Each of the twelve slots in a small stator needs insulation between its copper and its iron. The stack is 73.5 mm long, with a 2 mm plastic insulator of the same slot shape on either end.

Seen along the shaft, a slot is 5.8 mm wide at its inner end and 11.3 mm at its outer end. Its sides splay by 15° each from the middle line and are 10.6 mm long. The bottom is a shallow V, with its point 34.2 mm from the shaft's axis. Toward the bore the slot opens through a mouth 2.4 mm wide, where a winding needle passes. After winding, a PET wedge is pushed in along the slot: it fills the mouth, and its 0.6 mm cap lies between the coils and the liner's edges. The corners have a radius of 0.8 mm.

The drive puts 195 V between phases, and the windings are switched off near 130 °C. The liner goes in endways before winding and must keep its place while the needle works. That makes 60,000 a year.

The needle must not push the insulation about, so I want a liner that keeps its shape unaided. A PET section, drawn to the slot's form and cut to length, does that and needs no folding at the machine. PET also suits windings that trip near 130 °C.

The wall is 0.5 mm. The voltage would allow a much thinner film, which would leave more room for copper, but film has to be folded and held in each slot. I give up that copper for a piece that is simply pushed in.

The section follows the sides, the V bottom and the undersides of the tooth tips, and stops flush at the mouth, so all the iron that faces the coils is covered and the needle keeps its 2.4 mm. At the mouth the liner's edge alone would leave a path of only 0.5 mm from wire to iron; the wedge's cap lengthens it to over 2 mm, so no slot may go without its wedge. At 77.5 mm it runs through both end insulators and leaves no bare iron at the stack's ends.

The part in OpenSCAD (millimetres):

```openscad
// Slot liner. Covers the slot's iron right up to the mouth.

$fn = 96;

SLOTS = 12;
LAMINATION_T = 0.35;
LAMINATIONS = 210;
TOOTH_W = 6;
SHOE_R = 22.4;
YOKE_R = 33;
SLOT_MOUTH = 2.4;
SLOT_CORNER = 0.8;
LINER_T = 0.5;
INSULATOR_BASE = 2;
STACK_L = LAMINATIONS * LAMINATION_T;
LINER_L = STACK_L + 2 * INSULATOR_BASE;

function turned(point, angle) =
    let (c = cos(angle), s = sin(angle))
    [point.x * c - point.y * s, point.x * s + point.y * c];

// The five corners of a slot that lies along x: shoe, yoke, apex, yoke, shoe.
function slot_corners(inset = 0) =
    let (
        half = 180 / SLOTS,
        shoe = turned([SHOE_R + inset, TOOTH_W / 2 + inset], -half),
        yoke = turned([YOKE_R - inset, TOOTH_W / 2 + inset], -half)
    )
    [
        shoe,
        yoke,
        [(YOKE_R - inset) / cos(half), 0],
        [yoke.x, -yoke.y],
        [shoe.x, -shoe.y]
    ];

module slot_outline(inset = 0) {
    r = SLOT_CORNER - inset;
    offset(r = r)
        offset(delta = -r)
            polygon(concat(
                [[(SHOE_R + inset) / cos(180 / SLOTS), 0]],
                slot_corners(inset)
            ));
}

module slot_mouth() {
    translate([SHOE_R - 0.5, 0])
        square([4, SLOT_MOUTH], center = true);
}

linear_extrude(height = LINER_L)
    difference() {
        slot_outline();
        slot_outline(LINER_T);
        slot_mouth();
    }
```
